Inside the sealed column of a camera head, a steel single-start worm tilts the cameras through this wheel. The worm is right-handed, module 1.5, with a pitch diameter of 17.6 mm, and its axis lies 39 mm from the tilt shaft's. The ratio is 40:1. The shaft is 17.96 mm thick and has a drilled seat, 1.5 mm deep above its cone, for an M5 × 8 set screw 11 mm to one side of the worm's axis. The drive gives 12 N m and up to 24 at stall, swings through 180° and must not run back. The wheel is lowered into the column's 122 mm bore before the shaft is pushed through it. Grease is renewed only at overhaul; 60 heads are made a year.

Forty teeth of module 1.5 give a 60.2 mm pitch circle, which meets the worm with 0.1 mm of play at 39 mm centres. Bronze against steel slides well on little grease, so the wheel is turned from phosphor bronze bar and hobbed.

The teeth are cut straight across at the worm's lead angle, 4.9°, which is also flat enough to hold the cameras still. Without a hollowed face the wheel needs no exact sideways setting, but it touches the worm over a smaller area. At stall, 800 N on a 10 mm face bends the teeth with about 137 MPa, and half that at 12 N m.

A hub 32 mm across and 12 long stands on one side and puts the M5 thread over the shaft's seat. The screw's tip stands 1.9 mm deep in the shaft, so 6.1 of its 8 mm bear in the hub; at stall it presses on its hole with 2.67 kN / (5 × 6.1) = 88 MPa. Chamfers at both ends of the 18 mm bore lead the shaft in.

CAD program (CadQuery, mm):

```python
"""Tilt wheel."""

from math import acos, atan, cos, degrees, pi, radians, sin, tan
import cadquery as cq

GEAR_PLAY = 0.1
LEAD_IN = 0.5
SMALL_GEAR_W = 10
TILT_SHAFT_D = 18
TILT_MODULE = 1.5
TILT_TEETH = 40
TILT_WORM_D = 17.6
TILT_HUB = (32, 12)


def polar(r, angle):
    return r * cos(radians(angle)), r * sin(radians(angle))


def hub_bore(d, low, high):
    """The room of a bore with a lead-in at each end."""
    mouth = d + 2 * LEAD_IN
    return (
        cq.Workplane("XZ")
        .polyline([
            (0, low),
            (mouth / 2, low),
            (d / 2, low + LEAD_IN),
            (d / 2, high - LEAD_IN),
            (mouth / 2, high),
            (0, high),
        ])
        .close()
        .revolve(360, (0, 0, 0), (0, 1, 0))
    )


def set_screw_hole(hub, z, d):
    return cq.Workplane("YZ", origin=(0, 0, z)).circle(d / 2).extrude(hub / 2)


def gear_blank(module, teeth, helix=0):
    return module * (teeth / cos(radians(helix)) + 2)


def gear(module, teeth, helix=0):
    """Involute teeth of 20 degrees, the first on +x."""
    r = gear_blank(module, teeth, helix) / 2 - module
    base, tip, root = r * cos(radians(20)), r + module, r - 1.25 * module
    step = 360 / teeth

    def involute(x):
        angle = acos(min(base / x, 1))
        return tan(angle) - angle

    def half(x):
        return degrees(pi / 2 / teeth - GEAR_PLAY / 2 / r + involute(r) - involute(x))

    def flank(way, at):
        return [polar(x, at + way * half(x)) for x in (root, r - 0.2 * module, tip)]

    outline = cq.Workplane("XY").moveTo(*flank(-1, 0)[0])
    for k in range(teeth):
        up, down = flank(-1, k * step), flank(1, k * step)[::-1]
        after = flank(-1, (k + 1) * step)[0]
        outline = (
            outline
            .threePointArc(up[1], up[2])
            .threePointArc(polar(tip, k * step), down[0])
            .threePointArc(down[1], down[2])
            .threePointArc(polar(root, (k + 0.5) * step), after)
        )
    return outline.close().val()


def lead_angle(module, worm_d):
    return degrees(atan(module / worm_d))


def worm_wheel_rim(module, teeth, worm_d, width):
    """Right-handed teeth at the worm's lead angle, about z = 0."""
    helix = lead_angle(module, worm_d)
    twist = degrees(width * tan(radians(helix)) / (module * teeth))
    outline = gear(module, teeth, helix)
    ends = [
        outline.moved(cq.Location((0, 0, way * width / 2), (0, 0, 1), way * twist))
        for way in (-1, 1)
    ]
    return cq.Workplane(obj=cq.Solid.makeLoft(ends, True))


TILT_SCREW_X = 11

hub = (
    cq.Workplane("XY", origin=(0, 0, SMALL_GEAR_W / 2))
    .circle(TILT_HUB[0] / 2)
    .extrude(TILT_HUB[1])
)

wheel = (
    worm_wheel_rim(TILT_MODULE, TILT_TEETH, TILT_WORM_D, SMALL_GEAR_W)
    .union(hub)
    .cut(hub_bore(TILT_SHAFT_D, -SMALL_GEAR_W / 2, SMALL_GEAR_W / 2 + TILT_HUB[1]))
    .cut(set_screw_hole(TILT_HUB[0], TILT_SCREW_X, 5))
)

result = wheel
```
